Below the side door of a blast cabinet the shell needs a low wall, which two of the legs bolt to. Origin: middle of the shell's lower side edge, x along it, y up, in mm. Front and rear panels have flanges in the same plane that end at x = ±255; this part fills the space between. Door foam lands on it from y = 95 to 110, level with those flanges. Legs have M6 slots at x = ±242.5, y = 25 and 65; each pushes up with at most 325 N. The work floor hangs below on M6 screws at x = 0 and ±190, 14 mm inward, with sealing tape from 4 to 24 mm inward. The door's raised inside enters from y = 119 up. A user may rest 40 kg of work on the top edge. Sharp grit inside. Yearly need: 3,000.

The sill has to carry leg screws, seal against door and floor, and survive a heavy part set down on it. It is a channel of 2 mm DC01 steel, laser cut, folded and powder coated.

It is 509 mm long, which leaves 0.5 mm at each end for sealer. Its height of 112 mm backs the foam, which ends at 110, and stays 7 mm under the door's raised inside. The upper bend begins at 108, so under the foam's last 2 mm the face falls back by up to 0.5 mm; the other 13 mm lie flat. The lower flange is 25 mm wide, to cover the tape. The upper one, 15 mm wide, turns a smooth bend instead of a cut edge toward the user's work.

With 40 kg, or 392 N, at mid-span between the leg screws, the moment is 392 × 485 / 4 = 47,500 N·mm. The upright wall alone has 2 × 112² / 6 = 4,180 mm³, so it sees 11 MPa. That holds only for work that stands over the wall. Tipped inward, a part 100 mm wide stands on the upper flange's free edge, 14 mm from the middle of the wall's thickness: 392 × 14 / (100 × 2² / 6) = 82 MPa, while DC01 may yield from 140 MPa. A 25 mm flange in 1.2 mm sheet would see 392 × 24.4 / (100 × 1.2² / 6) = 399 MPa and stay bent. Thicker sheet alone would not do: at 25 mm the flange would still see 392 × 24 / (100 × 2² / 6) = 141 MPa. Nor would a narrower flange alone: at 15 mm in 1.2 mm sheet it would see 392 × 14.4 / (100 × 1.2² / 6) = 235 MPa. At a leg, two M6 screws bear with 325 / (2 × 6 × 2) = 14 MPa.

The model, in build123d:

```python
"""Sill. Here y counts from the ground: the brief's origin lies at y = 820. The wall's outer face is z = 0."""

from math import atan, cos, degrees, radians, sin, tan
from build123d import *

SHEET, HEAVY, STRIP = 1.2, 1.5, 2
BEND = 2 * STRIP  # what a square bend takes off the sill's edge
FLANGE, SILL_LIP = 25, 15  # the lip is the upper flange: narrow, and 2 thick, to bear work set down on its free edge
CLEAR = {4: 4.5, 5: 6, 6: 7.5}  # clearance holes; M5 and M6 take up the scatter of the bends
LAP = 1
HALF_W, HALF_D = 430, 280
FLOOR_Z, FRONT_Z, SILL_Z = 820, 1190, 932
SLOPE = 21
ROOF_L = 2 * HALF_D / cos(radians(SLOPE))
BUTT = HALF_D - FLANGE - 0.5  # what lies between the front and rear flanges ends here
FRONT, RIGHT = Plane.XZ.offset(HALF_D).location, Plane.YZ.offset(HALF_W).location  # outer faces: x to the right, y up, z outward
REAR, LEFT = Rot(Z=180) * FRONT, Rot(Z=180) * RIGHT
SIDES = [(FRONT, HALF_W), (RIGHT, HALF_D), (REAR, HALF_W), (LEFT, HALF_D)]
ROOF, ROOF_ROWS = Location((0, -HALF_D, FRONT_Z), (SLOPE, 0, 0)), (17, ROOF_L - 17)
LEG_BOLT = 39
LEG_ROWS = (845, 885)
SHELF_ROW = 534
FRAME_Z = FLOOR_Z - LAP
RIM_BOLT = 14
BARS_X = range(-300, 301, 150)
RIM_Z = FRAME_Z - LAP - 2 * SHEET
RIM_W = 390
RIM_D = 240
MOUTH = 42
THROAT_Z = 445
MOUTH_ROW = 422
STEEP, SHALLOW = (degrees(atan((RIM_Z - THROAT_Z) / (rim - MOUTH))) for rim in (RIM_D, RIM_W))
HOPPER_SIDE = Rot(Z=90) * Location((0, -MOUTH, THROAT_Z), (180 - SHALLOW, 0, 0))
SEAM_ROWS = (50, 185, 320, 455)
BOTH_WAYS = [Rot(), Rot(Z=180)]
HINGE_Z = 925
HINGE_PIN = 4
HINGE_ROWS = (946, 1088, 1230, 1372)
HINGE_R = HINGE_PIN / 2 + 0.3
HINGE_AT = Vector(HALF_W + 2, HALF_D + HEAVY + HINGE_R, HINGE_Z)
LATCH_X, LATCH_Z = 381, 1057
LATCH = FRONT * Pos(LATCH_X, LATCH_Z)
LATCH_BOLT = 24
WINDOW_UP = 247
WINDOW = ROOF * Pos(0, WINDOW_UP)
WINDOW_H = 15
WINDOW_BOLTS = [(x, y) for x in (-246, -82, 82, 246) for y in (-162, 162)] + [(x, y) for x in (-315, 315) for y in (-97, 97)]
PORTS = [(-173, 1064), (173, 1064)]
RING_H = 11
RING_PCD = 207
RING_BOLTS = [tuple(p.position)[:2] for p in PolarLocations(RING_PCD / 2, 6)]
RING_GAP = 1.7
DUST_AT = (-60, 1170)
DUST_PCD = 84
PLASTIC = 2
LAMP_Z = 1345
LAMP_X = -80
CLIP_HOLE = 25
LAMP_CLIPS = (LAMP_X - 160, LAMP_X + 160)
BOX_AT = (-180, 1275)
BOX_EARS = 54
CORD_CLIP = LEFT * Pos(-220, 1180) * Rot(Z=150)
CORD_BAND = 1.2
CORD_BOLT = 9.5


def roof_z(y):
    return FRONT_Z + (y + HALF_D) * tan(radians(SLOPE))


def spread(up, own, other):
    """Half the width of a hopper wall, `up` its slope from the throat."""
    return MOUTH + up * sin(radians(own)) / tan(radians(other))


def on(face, points):
    return [face * Pos(*p) for p in points]


class Bolts:
    def __init__(self, size, length, over, under, places):
        self.size, self.length, self.over, self.under, self.places = size, length, over, under, places


TAB = RIGHT * Pos(Z=MOUTH - HALF_W)
BOLTS = {
    "roof": Bolts(5, 10, 0, 2 * SHEET + LAP, on(ROOF, [(x, y) for x in range(-387, 388, 129) for y in ROOF_ROWS])),
    "left": Bolts(5, 10, 0, 2 * SHEET + LAP, on(LEFT, [(HALF_D - 14, z) for z in (935, 1040, 1145)] + [(14 - HALF_D, z) for z in (935, 1075, 1215, 1355)] + [(-y, roof_z(y) - 15) for y in range(-210, 211, 140)])),
    "hinge": Bolts(5, 10, HEAVY, SHEET, on(REAR, [(20 - HINGE_AT.X, z) for z in HINGE_ROWS])),
    "seam": Bolts(5, 10, 0, 2 * SHEET, [way * p for way in BOTH_WAYS for p in on(HOPPER_SIDE, [(s * (spread(up, SHALLOW, STEEP) - 14), up) for s in (-1, 1) for up in SEAM_ROWS]) + on(TAB, [(y, MOUTH_ROW) for y in (13 - MOUTH, MOUTH - 13)])]),
    "lamp": Bolts(5, 10, 0, SHEET + STRIP, on(REAR, [(-x, LAMP_Z - CLIP_HOLE) for x in LAMP_CLIPS])),
    "earth": Bolts(5, 10, 0, SHEET, on(REAR, [(330, 865)])),  # on a spot masked from the coat: takes the M5 rings of the user's earth wire outside, and of a static lead to the work or gun inside; the coated panels are not bonded
    "legs": Bolts(6, 12, HEAVY, SHEET, [p for side, half in SIDES for p in on(side, [(s * (half + HEAVY - LEG_BOLT), z) for s in (-1, 1) for z in LEG_ROWS])]),
    "shelf": Bolts(6, 12, HEAVY, SHEET, [p for side, half in SIDES for p in on(side, [(s * (half + HEAVY - LEG_BOLT), SHELF_ROW) for s in (-1, 1)])]),
    "rim": Bolts(6, 16, FLOOR_Z - RIM_Z, SHEET, on(Location((0, 0, FLOOR_Z), (180, 0, 0)), [(x, s * (HALF_D - RIM_BOLT)) for s in (-1, 1) for x in BARS_X] + [(s * (HALF_W - RIM_BOLT), y) for s in (-1, 1) for y in (-190, 0, 190)])),  # the work floor's screws: front and rear rows, then three along each side
    "window": Bolts(4, 25, WINDOW_H, SHEET, on(WINDOW, WINDOW_BOLTS)),
    "rings": Bolts(4, 20, RING_GAP + RING_H, SHEET, [p for port in on(FRONT, PORTS) for p in on(port, RING_BOLTS)]),
    "latch": Bolts(4, 10, HEAVY, SHEET, on(LATCH, [(4, -LATCH_BOLT), (4, LATCH_BOLT)])),
    "dust": Bolts(4, 10, PLASTIC + 1, SHEET, [LEFT * Pos(*DUST_AT) * p for p in PolarLocations(DUST_PCD / 2, 4)]),
    "box": Bolts(4, 10, PLASTIC + 1, SHEET, on(LEFT * Pos(*BOX_AT), [(-BOX_EARS, 0), (BOX_EARS, 0)])),
    "cord": Bolts(4, 10, 2 * CORD_BAND, SHEET, on(CORD_CLIP, [(CORD_BOLT, 0)])),
}


def setback(angle, t=SHEET):
    """From the sharp corner on a blank's upper face to where the bend begins."""
    return (2 * t if angle > 0 else t) * tan(radians(abs(angle) / 2))


def plate(outline, face=Pos(), t=SHEET, corners=(), r=0):
    """A flat of sheet; the listed corners are rounded."""
    with BuildSketch(Plane(face)) as flat:
        Polygon(*outline, align=None)
        if corners:
            fillet([flat.vertices().sort_by_distance(outline[k])[0] for k in corners], r)
    extrude(flat.sketch, -t)


def box(x0, x1, y0, y1):
    return [(x0, y0), (x1, y0), (x1, y1), (x0, y1)]


def fold(a, b, angle, face=Pos(), t=SHEET, r=None):
    """A bend along the edge a-b, the blank on its left. Returns the plane beyond: origin mid-edge, x toward a, y outward."""
    a, b, r = Vector(a), Vector(b), r or t
    edge, centre = face * Plane((a + b) / 2, a - b, (0, 0, 1)).location, Pos(Z=-t - r if angle > 0 else r)
    with BuildSketch(Plane(edge * Pos(Z=-t / 2) * Rot(X=90))) as section:
        Rectangle((a - b).length, t)
    revolve(section.sketch, (edge * centre * Rot(Z=180 * (angle > 0))).x_axis, abs(angle))
    return edge * centre * Rot(X=-angle) * centre.inverse()


def flange(a, b, angle, width, face=Pos(), t=SHEET, trim=(0, 0), r=0):
    """A bend and the wall beyond it, `width` over all; its ends are cut back by `trim` at a and b, or rounded."""
    wall = fold(a, b, angle, face, t)
    half, flat = (Vector(a) - Vector(b)).length / 2, width - setback(abs(angle), t)
    plate([(-half, 0), (half, 0), (half - trim[0], flat), (trim[1] - half, flat)], wall, t, (2, 3) if r else (), r)
    return wall


def holes(places, d, frame=Pos(), reach=8):
    """Holes at places of the product, in a piece that stands at `frame`."""
    with Locations(*[frame.inverse() * p for p in places]):
        Cylinder(d / 2, 2 * reach, mode=Mode.SUBTRACT)


def bolt_holes(frame, *groups):
    for group in groups:
        holes(BOLTS[group].places, CLEAR[BOLTS[group].size], frame)


a, b, c, d = outline = box(-BUTT, BUTT, FLOOR_Z + BEND, SILL_Z - BEND)
with BuildPart() as sill:
    plate(outline, t=STRIP)
    flange(a, b, 90, FLANGE, t=STRIP)
    flange(c, d, 90, SILL_LIP, t=STRIP, r=3)
    bolt_holes(RIGHT, "legs", "rim")

result = sill.part
```
